Motor wires must pass dry from a sealed pod to the hull of an underwater drone, across a gap open to pool water at 0.5 bar. Design the tube for them. Zero is its hull end. The hull's wall, with a 10 mm bore, spans −0.4 to 6.6 mm, and its outer 1.2 mm is flared. The pod's wall starts at 44 mm with a 9 mm bore, flared over its first 1.2 mm, and ends at 53.5 mm. Beyond it a 2 mm thick fork, 7 mm between its prongs and centred at 55.75 mm, must hold the tube lengthways and stop it turning.

The wires form a 3.4 mm bundle. They end in a socket with a 9.5 mm head against the hull end, and a 5.9 mm shank and solder cups reaching 8 mm inside. Potting must cover the cups. Seals must be changeable with the socket bonded on. Walls may be slightly out of line. Eight a year.

The tube has to seal in two separate walls that won't line up perfectly, so it floats on one 1.5 mm O-ring at each end, with 0.15 mm of diametral play. I turn it from 6061 aluminium and anodise it, which gives smooth grooves in thin walls.

It is 58.5 mm long, 9.85 mm across for the hull's bore and 8.85 mm for the pod's. There is no collar, so both O-rings can be rolled off over the 9.5 mm socket. The grooves are centred at 3 and 48 mm, clear of the flared mouths.

Inside, a 6 mm cup takes shank, solder joints and resin. At 40 mm it narrows to 5 mm, because the pod-end groove is only 6.7 mm across at its floor. That leaves 0.85 mm of wall, where a 6 mm bore would leave 0.35. Two milled flats, 6.7 mm apart and 2.5 mm long, form the neck for the fork.

The model, in CadQuery:

```python
"""Lead tube. Carries the motor's wires dry from the pod to a socket in its inner end, and floats on an O-ring at each end.
It is potted upright, drawn out of the pod on the lead's slack: the bonded socket is the dam, and the resin goes in by a needle from the open end, where the air leaves."""

import cadquery as cq

SMALL_GROOVE_W = 2
SMALL_GROOVE_DEPTH = 1.15
TUBE_HOLE = 9
TUBE_PORT = 10
TUBE_D, TUBE_END_D = TUBE_PORT - 0.15, TUBE_HOLE - 0.15  # room to swivel; it has no collar, so both O-rings roll off over the socket
TUBE_BODY_L, TUBE_END_L = 44, 14.5
TUBE_L = TUBE_BODY_L + TUBE_END_L
TUBE_PORT_GROOVE_D, TUBE_PORT_GROOVE_Z = TUBE_PORT - 2 * SMALL_GROOVE_DEPTH, 3
TUBE_GROOVE_D, TUBE_GROOVE_Z = TUBE_HOLE - 2 * SMALL_GROOVE_DEPTH, TUBE_BODY_L + 4
NECK_FLATS, NECK_L, NECK_Z = 6.7, 2.5, TUBE_L - 2.75  # the fork stands here: it ties the tube to the pod, and clocks the socket's key
TUBE_BORE, TUBE_CUP_D, TUBE_CUP_END = 5, 6, 40


def band(inner_d, outer_d, z, length):
    """The ring of a groove."""
    return cq.Workplane("XY", origin=(0, 0, z)).circle(outer_d / 2).circle(inner_d / 2).extrude(length)


body, end, bore, cup = TUBE_D / 2, TUBE_END_D / 2, TUBE_BORE / 2, TUBE_CUP_D / 2
tube = (
    cq.Workplane("XZ")
    .polyline([(cup, 0), (body - 0.5, 0), (body, 0.5), (body, TUBE_BODY_L), (end, TUBE_BODY_L), (end, TUBE_L - 0.5), (end - 0.5, TUBE_L), (bore + 0.5, TUBE_L), (bore, TUBE_L - 0.5),
               (bore, TUBE_CUP_END + 0.3), (cup, TUBE_CUP_END)])
    .close()
    .revolve(360, (0, 0, 0), (0, 1, 0))
)
for d, z in ((TUBE_PORT_GROOVE_D, TUBE_PORT_GROOVE_Z), (TUBE_GROOVE_D, TUBE_GROOVE_Z)):
    tube = tube.cut(band(d, TUBE_PORT, z - SMALL_GROOVE_W / 2, SMALL_GROOVE_W))
tube = tube.cut(
    cq.Workplane("XY", origin=(0, 0, NECK_Z))
    .polarArray(NECK_FLATS / 2, 90, 360, 2)
    .box(TUBE_D, TUBE_D, NECK_L, centered=(False, True, True))
)

result = tube
```
